- Anchors two linear actuators, one on each side of a robot's crown beam. They raise two wings.
- Datum: centre of the beam's underside.
- Beam: 76.2 mm square aluminium tube, weldable.
- Actuator ends: GE12 spherical bearings, 22 mm outside, 114 mm to each side and 40 mm down.
- Each actuator's fork has a 14 mm gap, 22 mm deep from the pin, and floats 2 mm each way on the 10 mm wide ball.
- A 14 mm lead screw runs along the beam, its axis 10.5 mm below the datum.
- Force: 5,000 N at each bearing. At worst it acts 40° below horizontal, toward the beam.
- Four a year; outdoors.

One plate for both sides lets the actuators' horizontal forces meet inside it, so the beam sees mostly their downward pull. I cut it from 9.53 mm 6061-T6 plate and weld it on.

The fork sets the thickness. In its 14 mm gap the plate leaves 2.2 mm on each side, just more than the 2 mm of float. It also sets the eye: a 17 mm radius clears the fork's root by 5 mm and leaves 6 mm of metal round the reamed bearing seat. There the stress is 5,000 / (2 × 6 × 9.53) = 44 MPa.

The plate forks 36 mm up both sides of the beam, which gives long welds. Where the arm leaves these cheeks it is 53 mm deep. The 3.2 kN vertical share, 58 mm away, and the thrust together give about 58 MPa, acceptable for welded 6061.

A 17 mm wide notch lets the lead screw pass with 1.5 mm to spare. The 38 mm of plate below it and the beam's floor above it carry the bending across.

The model, in OpenSCAD:

```openscad
// Horn. It forks round the beam, and the lead screw passes its notch.

$fn = 96;

SNUG = 0.4;
SHRUNK = 0.02;
BEAM = 76.2;
TRACK_SCREW_Z = -10.5;
TRACK_WAY = 17;
HORN_T = 9.53;
HORN_EYE = [114, -40];
HORN_R = 17;
HORN_CHEEK = [[56, -4], [48, 36]];
BALL_EYE_D = 22;  // a GE12 spherical bearing in each eye

function mirrored(points) = concat(
    points,
    [for (i = [len(points) - 1 : -1 : 0]) [-points[i][0], points[i][1]]]
);

y = HORN_EYE[0];
z = HORN_EYE[1];
fork = (BEAM + SNUG) / 2;

module eyes(d) {
    for (s = [1, -1])
        translate([s * y, z])
            circle(d = d);
}

module notch() {
    hull()
        for (s = [1, -1])
            translate([0, s * TRACK_SCREW_Z])
                circle(d = TRACK_WAY);
}

module profile() {
    difference() {
        union() {
            polygon(mirrored([
                [y, z - HORN_R],
                [y, z + HORN_R],
                HORN_CHEEK[0],
                HORN_CHEEK[1],
                [fork, HORN_CHEEK[1][1]],
                [fork, 0]
            ]));
            eyes(2 * HORN_R);
        }
        notch();
        eyes(BALL_EYE_D - SHRUNK);
    }
}

rotate([90, 0, 90])
    linear_extrude(height = HORN_T, center = true)
        profile();
```
